- Closes the opening under a robot's cast aluminium base, so that nobody can touch the 220 V motor wiring inside.
- Datum: the base's axis, with the mounting face at z = 0.
- The opening is 96 mm across. Round it lies a flat seat at z = 6, out to a recess wall 124 mm across.
- The seat has four M4 threads, 7.5 mm deep, on a 110 mm circle, toward the corners of the base's square foot.
- Nothing may reach below z = 0, where the pedestal begins.
- It carries no load beyond handling and the cables that may rest on it.
- It comes off for access to the wiring before the robot is mounted.
- Dry factory air, 5 to 40 °C, IP20.
- 400 a year.

A flat cover with no load asks only for cheap sheet. I cut a disc from 2 mm DC01 by laser, tumble its edges and zinc plate it.

The disc is 123 mm across, so it drops into the 124 mm recess with 0.5 mm of play all round and overlaps the opening by 13.5 mm. Four 4.5 mm holes on a 110 mm circle take M4 screws. They stand in the middle of the seat, 55 mm from the axis, between the opening at 48 and the wall at 62.

The recess sets the thickness: 2 mm of plate and a 2.2 mm button head use 4.2 of the 6 mm. The heads stay 1.8 mm clear of the pedestal.

The model, in build123d:

```python
"""Bottom plate. Drawn with its underside at z = 0; in the base it lies from z = 4 to the seat at z = 6."""

from math import cos, radians, sin
from build123d import *

UP = (Align.CENTER, Align.CENTER, Align.MIN)
DOWN = (Align.CENTER, Align.CENTER, Align.MAX)
CLEAR = {3: 3.4, 4: 4.5, 5: 5.5, 6: 6.6, 8: 9, 12: 14}
HATCH_SEAT = 124
HATCH_CIRCLE = 110
HATCH_T = 2


def ring(d, count, start=0, at=(0, 0)):
    """Points on a bolt circle."""
    return spokes(d, [start + 360 * k / count for k in range(count)], at)


def spokes(d, angles, at=(0, 0)):
    return [(at[0] + d / 2 * cos(radians(a)), at[1] + d / 2 * sin(radians(a))) for a in angles]


def holes(points, z, d, depth, on=Plane.XY):
    """Plain holes down from z; a negative depth goes up."""
    with Locations(on):
        with Locations(*[(x, y, z) for x, y in points]):
            Cylinder(d / 2, abs(depth), align=DOWN if depth > 0 else UP, mode=Mode.SUBTRACT)


with BuildPart() as plate:
    Cylinder(HATCH_SEAT / 2 - 0.5, HATCH_T, align=UP)
    holes(ring(HATCH_CIRCLE, 4, 45), HATCH_T, CLEAR[4], HATCH_T)

result = plate.part
```
